A fabric sleeve squeezes a soft heart replica, and this arm keeps one side of the sleeve in shape between two air pockets. From the middle of the sleeve's rim, with x along its wide axis and z toward the open end, the fabric's inside lies at x = 46.5 mm at the rim, 41 at z = -36 and 28 at z = -69. A 2 mm pin along y, at x = 23.5 and z = -72, carries the foot in a fork 9.6 mm wide. The pockets leave a strip 10.2 mm wide, and the soft ventricle lies 10 mm inside the fabric. The arm's outer face is glued to the fabric, which keeps the arm under a seam. Once a second the fabric draws the arm inward by up to 9°, until its tip leans on the ventricle; allow 50 N spread along it. It works dry at room temperature, and 30 are needed a year.

The arm must follow the fabric freely yet stay stiff between its pin and its tip. It is printed in tough resin, lying on its side, so that the layers run along it and bending does not pull them apart.

It is 9 mm wide and its outer face follows the fabric. Its depth grows from 3.5 mm at the rim to about 6.9 mm two thirds of the way down, since an arm held at both ends bends most between them. Taking 50 N over 74 mm, the moment is 50 x 74 / 8 = 463 N·mm. At mid-length, 6.7 mm deep, that gives 7 MPa, and nearer the tip, where the arm is thinner, at most 8 MPa, against the resin's 50 MPa.

The foot is a 6.4 mm eye with a 2.3 mm hole, free on the pin. The tip ends in a 5 mm ball, so that no edge chafes the ventricle.

CAD program (build123d, mm):

```python
"""Swing arm."""

import functools
import math
from build123d import *

BOND = 0.05  # bond line
SLEEVE_ROWS = [(0, 46.5, 34.5), (-36, 41, 31.5), (-72, 26.5, 23)]  # inside of the fabric
PANEL_DEPTH = 69
ARM_WIDTH, ARM_THICK, ARM_TAPER = 9, 3.5, 2.5
FINGER_D = 4.4
SWING_AT, SWING_EYE, SWING_BELLY, SWING_TIP, SWING_PLAY = (23.5, 0, -72), 3.2, 2, 2, 0.3
SWING_PIN_D = 2


def sleeve_axes(z, inset=0):
    """Half width and half height of the sleeve at z: a parabola through its three rows."""
    shares = [math.prod((z - o[0]) / (r[0] - o[0]) for o in SLEEVE_ROWS if o is not r) for r in SLEEVE_ROWS]
    return tuple(sum(s * r[k] for s, r in zip(shares, SLEEVE_ROWS)) - inset for k in (1, 2))


def oval_body(rows, ruled=False):
    """A solid along z through rows (z, half width, half height)."""
    return Solid.make_loft([Wire([Edge.make_ellipse(a, b, Plane.XY.offset(z))]) for z, a, b in rows], ruled)


def sleeve_body(inset, bottom, top, taper=0, belly=0):
    """The sleeve's shape, inset at the rim, by taper more at the fabric's lower end, and by belly more between them."""
    levels = [bottom + (top - bottom) * k / 6 for k in range(7)]
    return oval_body([(z, *sleeve_axes(z, inset - (taper + 4 * belly * (1 + z / PANEL_DEPTH)) * z / PANEL_DEPTH)) for z in levels])


def arm_pair(angle, bottom, belly=0):
    """Two opposite flat arms, which lie inside the fabric, under its seams."""
    with BuildPart() as arms:
        add(sleeve_body(BOND, bottom, 0))
        add(sleeve_body(ARM_THICK, bottom - 1, 1, ARM_TAPER, belly), mode=Mode.SUBTRACT)
        Box(120, ARM_WIDTH, 4 * PANEL_DEPTH, rotation=(0, 0, angle), mode=Mode.INTERSECT)
    return arms.part


@functools.cache
def make_swing_arm():
    """An arm on the wide axis, with an eye at its foot and a round tip that doesn't chafe the ventricle."""
    arms = arm_pair(0, SWING_AT[2], SWING_BELLY)
    with BuildPart() as arm:
        add(arms)
        split(bisect_by=Plane.YZ)
        with Locations((sleeve_axes(0, FINGER_D / 2 + 0.5)[0], 0, SWING_TIP)):
            Cylinder(FINGER_D / 2, SWING_TIP + 4, align=(Align.CENTER, Align.CENTER, Align.MAX))
            Sphere(FINGER_D / 2 + 0.3)
        with Locations(Plane(SWING_AT, z_dir=(0, 1, 0))):
            Cylinder(SWING_EYE, ARM_WIDTH)
            Hole((SWING_PIN_D + SWING_PLAY) / 2)
    return arm.part


result = make_swing_arm()
```
